Each front rotor of a small aircraft tilts on a shaft, 6,000 a year, that joins the rotor's guard to a gear. Distances run outward from the aircraft's centre plane: an E-clip for a 2.3 mm groove, then the gear from 7.8 to 16.8 mm; two ball bearings of 4 mm bore centred at 18.8 and 32.4; the guard's two bridges at 38.5 to 42.5 and 63.5 to 71.5, in a bore of 4.05 that ends at 77 and, from 48.8 on, leaves only 1.03 mm above the axis. M2 screws from below at 10.3 and 67.5 must pull gear and guard tight without play, the gear brings 0.19 N m, and a knock puts 20 N across the axis at 148 mm.

The knock sizes this shaft, not the torque. It puts 20 x 107.5 = 2,150 N mm on the shaft at the inner bridge, which fades to nothing at the outer one.

The shaft is 69 mm of 420 stainless bar, turned, milled, hardened and then ground to 3.99 mm, so that it slides into the bearings without shake. A flat 0.8 mm deep at each end keys the gear and the guard. Each M2 screw threads into the steel and draws its part onto the flat, which takes out the play that a plain D fit would leave.

The guard's low back asks for a second flat on top, 1 mm from the axis, from 48.5 mm outward. Where it begins, 1,510 N mm is left on a section modulus of 3.8 mm3: 400 MPa. Annealed 420 yields near 350, so it is hardened to about 1,000 MPa.

A groove 0.65 mm wide takes the E-clip, which keeps the shaft in if the gear's screw works loose.

The part in CadQuery (millimetres):

```python
"""Tilt shaft. z runs outward from the aircraft's centre plane along the tilt axis, and +x points down.

The guard's own distances, in BRIDGES and LOCK_R, run inward from the rotor's axis, which lies at POD_X.
"""

import cadquery as cq

POD_X = 89
KEY_SEAT = 3.8  # from the shaft's axis to the head of a key screw
BRIDGES = [(17.5, 25.5, -KEY_SEAT), (46.5, 50.5, -3.2)]  # from, to, underside
LOCK_R = 21.5
SHAFT_D, SHAFT_FROM, SHAFT_TO, SHAFT_CHAMFER = 3.99, 6, 75, 0.3  # 1000 MPa at yield: it bears 50 N on a ring's outer edge, more than the guard does
FLAT, FLAT_FROM = 1.2, POD_X - BRIDGES[0][1] - 0.5  # the flats underneath, which a key screw draws onto the gear and onto the guard
BACK, BACK_FROM = 1, 48.5  # the flat on top, under the arm's low back
CLIP_GROOVE = 2.3
CLIP_D = 6
CLIP_SLOT = 0.65
GEAR_TO = 16.5
GEAR_END, GEAR_SCREW_X = 7.8, 10.3
KEY_SCREWS = (GEAR_SCREW_X, POD_X - LOCK_R)
INNER_BEARING = GEAR_TO + 0.3


def block(x0, x1, y0, y1, z0, z1):
    return cq.Workplane("XY", origin=(x0, y0, z0)).box(x1 - x0, y1 - y0, z1 - z0, centered=False)


def make_ring(bore, outside, width):
    return cq.Workplane("XY").circle(outside / 2).circle(bore / 2).extrude(width)


shaft = (
    cq.Workplane("XY", origin=(0, 0, SHAFT_FROM))
    .circle(SHAFT_D / 2)
    .extrude(SHAFT_TO - SHAFT_FROM)
    .faces("|Z")
    .edges()
    .chamfer(SHAFT_CHAMFER)
)
shaft = shaft.cut(make_ring(CLIP_GROOVE, CLIP_D, CLIP_SLOT).translate((0, 0, GEAR_END - CLIP_SLOT)))
for span in ((0, INNER_BEARING), (FLAT_FROM, SHAFT_TO + 1)):
    shaft = shaft.cut(block(FLAT, 3, -3, 3, *span))
shaft = shaft.cut(block(-3, -BACK, -3, 3, BACK_FROM, SHAFT_TO + 1))
key_holes = cq.Workplane("YZ").pushPoints([(0, along) for along in KEY_SCREWS]).circle(1).extrude(3, both=True)
shaft = shaft.cut(key_holes)

result = shaft
```
